- Sets the spacing and height of a mandolin's eight strings at the head end, and is where their open length begins.
- It stands on a flat wooden seat 5 mm long, against the end of a fingerboard 28 mm wide and 5 mm thick. The fret tops lie 6 mm above the seat.
- Strings, in pairs from the left, seen from the front with the head up: 1.02, 0.66, 0.38 and 0.28 mm. A finger must be able to press each pair without touching the next.
- Over the fingerboard the strings run almost parallel to the seat. Behind the nut they fall by 9 to 11.5 degrees.
- Each string pulls about 98 N, so it presses down with up to 20 N.
- Strings slide through it during tuning.
- Yearly need: 3,000.

The seat and the fingerboard's end give a block of 5 x 28 mm. I make it 6.7 mm high from white ABS, sawn to a blank and then milled.

The grooves do the work. Each is a 60 degree V cut to its own string's gauge, so that every string lies with its underside 0.5 mm below the top. That is 6.2 mm above the seat and 0.2 mm above the line of the frets, whatever the gauge.

The groove floors fall 6 degrees toward the head. This is less than the strings' own fall, so they stay in contact, and the open length begins at the front edge instead of somewhere inside the groove.

Pairs are 6.6 mm apart and the two strings of a pair 2.2 mm. That leaves at least 3.5 mm clear between neighbouring pairs, and puts the centres of the outer strings 3 mm from the ends.

The part in FreeCAD (millimetres):

```python
"""String nut."""

from math import pi, tan
import FreeCAD as App
import Part
from FreeCAD import Vector

NUT_W = 28
NUT_T, NUT_H, NUT_SINK, NUT_SLOPE = 5, 6.7, 0.5, 6  # the grooves fall toward the head, so the strings sound from the front edge
SADDLE_W = 8  # here only the reach of the groove cuts to each side of the front edge, so that they run right through the nut
COURSES = [(1.02, 1.5), (0.66, -0.5), (0.38, 0.5), (0.28, -1.5)]  # string gauge, G to E; the second values are not used in this part
NUT_SPACING = (6.6, 2.2)
GROOVE_H = 1.8


def string_y(spacing):
    """From the outer G string to the outer E string."""
    return [(course - 1.5) * spacing[0] + side * spacing[1] / 2 for course in range(4) for side in (-1, 1)]


def groove_roots(spacing, sink):
    """Each 60 degree groove is cut to its gauge, so that all strings lie this deep with their undersides."""
    return [(y, -sink - COURSES[i // 2][0] / 2) for i, y in enumerate(string_y(spacing))]


def grooves(spacing, sink):
    """V-grooves along x in a face at z = 0."""
    half_w = GROOVE_H * tan(pi / 6)
    cuts = []
    for y, z in groove_roots(spacing, sink):
        root = Vector(-SADDLE_W, y, z)
        right = Vector(-SADDLE_W, y + half_w, z + GROOVE_H)
        left = Vector(-SADDLE_W, y - half_w, z + GROOVE_H)
        profile = Part.Face(Part.makePolygon([root, right, left, root]))
        cuts.append(profile.extrude(Vector(2 * SADDLE_W, 0, 0)))
    return Part.makeCompound(cuts)


groove_cuts = grooves(NUT_SPACING, NUT_SINK)
groove_cuts.rotate(Vector(0, 0, 0), Vector(0, 1, 0), -NUT_SLOPE)
groove_cuts.translate(Vector(NUT_T / 2, 0, NUT_H))

nut = Part.makeBox(NUT_T, NUT_W, NUT_H, Vector(-NUT_T / 2, -NUT_W / 2, 0)).cut(groove_cuts)

result = nut
Part.show(result)
```
